- Carries the wheel of a small cart drive at one end and its last gear at the other.
- Positions run from the wheel's outer face, toward the gearbox.
- Wheel hub: 17 mm bore, -1.5 to 24.5 mm, with a 5 x 5 x 25 key. It must come off for service.
- Seal lip: 20 mm, between 26.5 and 31.5.
- Two 6004 bearings (20 mm bore): 32 to 44 and 47 to 59. The housing stops the first outer ring at the front and the second at the rear.
- Gear: 17 mm bore, 63.5 to 73.5, with a 5 x 5 x 8 key, pressed on.
- The motor's pinion turns in line from 74.2.
- Loads: 490 N at 27 mm, 278 N of thrust at the tread, 22 N m.
- The wheel end is hosed with water.
- Yearly need: 2,000.

Water reaches the wheel end and a seal runs on the shaft, so it is stainless 420, bought hardened and tempered. It is turned from both ends, milled for the keys, and ground on journals and seats.

A 25 mm collar, 3 mm wide, stands between the bearings. It pushes the front one against its stop or the rear one against its own, so the shaft is located both ways without a nut.

The wheel seat is 16.96 mm, a sliding fit, with a circlip groove of 16.2 mm outside the hub. The gear seat is 17.03 mm, a press fit. The shaft ends at 73.5 mm, 0.7 mm short of the motor's pinion.

On the wheel's side, load and thrust make 563 N, 11 mm from the front bearing's middle: 6.2 N m, or 8 MPa on 20 mm. Torque counts for more: 22 N m on the 14 mm left under a keyseat gives 41 MPa.

CAD program (build123d, mm):

```python
"""Output shaft."""

import math
from build123d import *

PRESS = 0.03  # interference of a gear on its seat
SEAT_FIT = 0.01
SLIP = 0.04
BEARINGS = {"608": (8, 22, 7, 12.5), "6001": (12, 28, 8, 17.1), "6004": (20, 42, 12, 27.0), "6205": (25, 52, 15, 33.6)}  # bore, outside, width, inner ring
HUB_Z = (-1.5, 24.5)
SEAT_D = 17.0
SHAFT_Z, SHAFT_COLLAR = (-4.5, 73.5), 25.0
KEY = (5.0, 5.0, 25.0, 3.0)  # DIN 6885: width, height, length, depth in the shaft
SHORT_KEY = (5.0, 5.0, 8.0, 3.0)
CLIP_GROOVE, CLIP_T = 16.2, 1.0  # DIN 471 17 x 1
OUT_Z = (63.5, 73.5)
OUT_BEARING_Z = (32.0, 47.0)


def trace(corners, closed=True):
    """Lines and arcs (start, end, centre or None) through corners (a, b) or (a, b, radius)."""
    stops = []
    for i, corner in enumerate(corners):
        here = Vector(*corner[:2])
        if len(corner) == 2 or not closed and i in (0, len(corners) - 1):
            stops.append((here, here, None))
            continue
        back, on = ((Vector(*corners[k % len(corners)][:2]) - here).normalized() for k in (i - 1, i + 1))
        half = math.radians(back.get_angle(on)) / 2
        leg = corner[2] / math.tan(half)
        stops.append((here + back * leg, here + on * leg, here + (back + on).normalized() * (corner[2] / math.sin(half))))
    path = []
    for i, stop in enumerate(stops):
        if stop[2] is not None:
            path.append(stop)
        if closed or i + 1 < len(stops):
            path.append((stop[1], stops[(i + 1) % len(stops)][0], None))
    return path


def outline(corners, plane=Plane.XY):
    """A closed sketch through corners, rounded where they name a radius."""
    with BuildSketch(plane) as sketch:
        with BuildLine():
            for start, end, centre in trace(corners):
                if centre is None:
                    Line(start, end)
                else:
                    ThreePointArc(start, centre + (start + end - centre * 2).normalized() * (start - centre).length, end)
        make_face()
    return sketch.sketch


def section(corners):
    """Half of a round piece's section, as (radius, z)."""
    return outline(corners, Plane.XZ)


def keyseat(shaft_d, key, z0, z1):
    """The round-ended pocket in a shaft, on +x."""
    with BuildPart() as part:
        with BuildSketch(Plane.YZ.offset(shaft_d / 2 - key[3])):
            with Locations((0, (z0 + z1) / 2)):
                SlotOverall(z1 - z0, key[0], rotation=90)
        extrude(amount=key[1])
    return part.part


def output_shaft_outside():
    seat, journal, gear, collar = (SEAT_D - SLIP) / 2, (BEARINGS["6004"][0] + SEAT_FIT) / 2, (SEAT_D + PRESS) / 2, SHAFT_COLLAR / 2
    between = OUT_BEARING_Z[0] + BEARINGS["6004"][2]
    return [(seat - 0.6, SHAFT_Z[0]), (seat, SHAFT_Z[0] + 0.6), (seat, HUB_Z[1]), (journal - 0.4, HUB_Z[1]), (journal, HUB_Z[1] + 1), (journal, between), (collar, between), (collar, OUT_BEARING_Z[1]),
            (journal, OUT_BEARING_Z[1]), (journal, OUT_Z[0] - 0.7), (journal - 0.4, OUT_Z[0]), (gear, OUT_Z[0]), (gear, SHAFT_Z[1] - 0.7), (gear - 0.4, SHAFT_Z[1])]


WHEEL_KEYSEAT = (SHAFT_Z[0] - KEY[0], HUB_Z[0] + KEY[2])
GEAR_KEYSEAT = (OUT_Z[0] + 1, OUT_Z[0] + 1 + SHORT_KEY[2])
CLIP_Z = (HUB_Z[0] - CLIP_T - 0.2, HUB_Z[0] - 0.1)

with BuildPart() as part:
    revolve(section([(0, SHAFT_Z[0]), *output_shaft_outside(), (0, SHAFT_Z[1])]), Axis.Z)
    revolve(section([(CLIP_GROOVE / 2, CLIP_Z[0]), (SEAT_D, CLIP_Z[0]), (SEAT_D, CLIP_Z[1]), (CLIP_GROOVE / 2, CLIP_Z[1])]), Axis.Z, mode=Mode.SUBTRACT)
    add(keyseat(SEAT_D, KEY, *WHEEL_KEYSEAT), mode=Mode.SUBTRACT)
    add(keyseat(SEAT_D, SHORT_KEY, *GEAR_KEYSEAT), mode=Mode.SUBTRACT)

result = part.part
```
